An RF generator's rear fan has to draw its air through a finned heat sink, not over the top of it. Design the duct between the two; it sees room air and 80 Pa of suction.

Datum: middle of the case's lower rear edge, x right seen from behind, y forwards, z up.

- Rear panel: inner face y 1.5, fan opening 114 mm across at x 125.5, z 66.5.
- Heat sink: rear end y 100, x 62 to 208, top z 70. Under its 10 mm thick roof is the air mouth, 130 x 52 mm. It is lowered in after the duct is fixed.
- Partition on the left: face x 59.5, fixings z 120, y 30 and 80, screwed from its far side. Its window, y 43 to 93 and z 22 to 82, must open into the duct.
- Floor: z 8, fixings x 198, y 30 and 80, screwed from below.
- Screw ends limit the room at x 209 and z 143.

We build 300 a year.

Rear panel, partition and floor already close three sides, so the duct only adds a top, a right wall and a front apron. It is one piece of 1.5 mm steel, punched, folded and zinc-plated. Suction on the top is only 80 Pa × 0.149 m × 0.098 m = 1.2 N, so strength does not set the thickness. With drawn collars, 1.5 mm gives 2.8 mm of M3 thread, and all four screws can be driven from outside the duct.

The top lies at z 130, above the upper edge of the fan's opening at 123.5. The apron comes down to z 60 and so overlaps the end of the sink's roof by its full 10 mm, leaving the air mouth below it open. On the left there is only a 16 mm lip, which ends at z 114, well above the partition's window.

The right wall stands at x 208, 1 mm from the side's screw ends. Gaps of 0.5 mm at the front and rear let the sink drop in and the rear panel go on without rubbing. They leak some air.

An apron no wider than its bend stops 3 mm short of the partition and 1.5 mm short of the right wall. Above the sink these slits open 4.5 mm × 60 mm = 270 mm², 4% of the air mouth, and let air pass over the top. So below its bend the apron is 2.5 mm wider on the left and 1 mm wider on the right, which leaves 0.5 mm at each end. These slits still open 1 mm × 60 mm = 60 mm², and the open corners at the bends some 30 mm² more, together 1.3% of the mouth. Lower down, the 2.5 mm between the sink and the partition still leaks a little.

CAD program (build123d, mm):

```python
"""Fan duct."""

from build123d import *

RIGHT, FRONT, UP = Vector(1, 0, 0), Vector(0, 1, 0), Vector(0, 0, 1)
LEFT, REAR, DOWN = -RIGHT, -FRONT, -UP
CUT = Mode.SUBTRACT


def seats(out, points):
    """Places whose z axis points along out."""
    return [Plane(tuple(point), z_dir=out).location for point in points]


def raised(places, z):
    return [place * Pos(0, 0, z) for place in places]


T = 1.5
BEND, LIP, INSET = 2 * T, 16, 10  # from a corner to the end of its bend, its flange and its screws
COLLAR = 1.3  # a collar gives 2.8 of M3 thread, more than a nut: the screw breaks first
FLOOR_Z = 8
WALL_X = 58
DUCT_TOP, DUCT_GAP, DUCT_SCREW_YS = 130, 0.5, (30, 80)
SINK_W = 146
SINK_L = 310
SINK_H = 62
SINK_BASE = 10
SINK = Pos(135, 255, FLOOR_Z + SINK_H)
DUCT_RIGHT, DUCT_FRONT = SINK.position.X + SINK_W / 2, SINK.position.Y - SINK_L / 2 - DUCT_GAP
DUCT_SCREWS = (seats(LEFT, [(WALL_X, y, DUCT_TOP - INSET) for y in DUCT_SCREW_YS])
               + seats(DOWN, [(DUCT_RIGHT - INSET, y, FLOOR_Z - T) for y in DUCT_SCREW_YS]))


def flange(corner, web, way, length, leg=LIP, t=T):
    """A right-angle bend and its leg. From the middle of the outer corner the sheet lies along web, the leg along way."""
    with BuildSketch(Plane(corner, x_dir=web, z_dir=web.cross(way))) as section:
        with Locations((2 * t, 2 * t)):
            Circle(2 * t)
            Circle(t, mode=CUT)
        Rectangle(2 * t, 2 * t, align=Align.MIN, mode=Mode.INTERSECT)
        with Locations((0, 2 * t)):
            Rectangle(t, leg - 2 * t, align=Align.MIN)
    extrude(section.sketch, length / 2, both=True)


def rounds(*steps, mode=Mode.ADD):
    """Cylinders on the z axis: (diameter, from, to)."""
    for d, low, high in steps:
        with Locations((0, 0, (low + high) / 2)):
            Cylinder(d / 2, high - low, mode=mode)


def block(width, length, low, high, mode=Mode.ADD):
    with Locations((0, 0, (low + high) / 2)):
        Box(width, length, high - low, mode=mode)


def holes(places, d, depth=T):
    with Locations(*places):
        rounds((d, -depth, 0), mode=CUT)


def collars(sheet, screws):
    """Drawn collars, tapped M3, for those screws that meet this sheet one thickness under their heads."""
    met = [at for at in raised(screws, -T) if sheet.part.is_inside((at * Pos(0, 0, -T / 2)).position)]
    with Locations(*met):
        rounds((3 + T, -T - COLLAR, -T))
    holes(met, 3, T + COLLAR)


left, rear, front = WALL_X + T, T + DUCT_GAP, DUCT_FRONT - BEND
x, y, width, length = (left + DUCT_RIGHT) / 2, (rear + front) / 2, DUCT_RIGHT - left - 2 * BEND, front - rear
with BuildPart() as duct:
    with Locations((x, y)):
        block(width, length, DUCT_TOP - T, DUCT_TOP)
    flange((left, y, DUCT_TOP), RIGHT, DOWN, length)
    flange((DUCT_RIGHT, y, DUCT_TOP), LEFT, DOWN, length, DUCT_TOP - FLOOR_Z - BEND)
    with Locations((DUCT_RIGHT - T / 2, front)):
        block(T, 2 * BEND, FLOOR_Z + BEND, DUCT_TOP - INSET)
    flange((DUCT_RIGHT, y + BEND / 2, FLOOR_Z), UP, LEFT, length + BEND)
    flange((x, DUCT_FRONT, DUCT_TOP), REAR, DOWN, width, DUCT_TOP - SINK.position.Z + SINK_BASE)
    with Locations(((left + DUCT_RIGHT - T) / 2, DUCT_FRONT - T / 2)):  # below its bend the apron reaches out to both walls
        block(DUCT_RIGHT - T - left - 2 * DUCT_GAP, T, SINK.position.Z - SINK_BASE, DUCT_TOP - BEND)
    collars(duct, DUCT_SCREWS)

result = duct.part
```
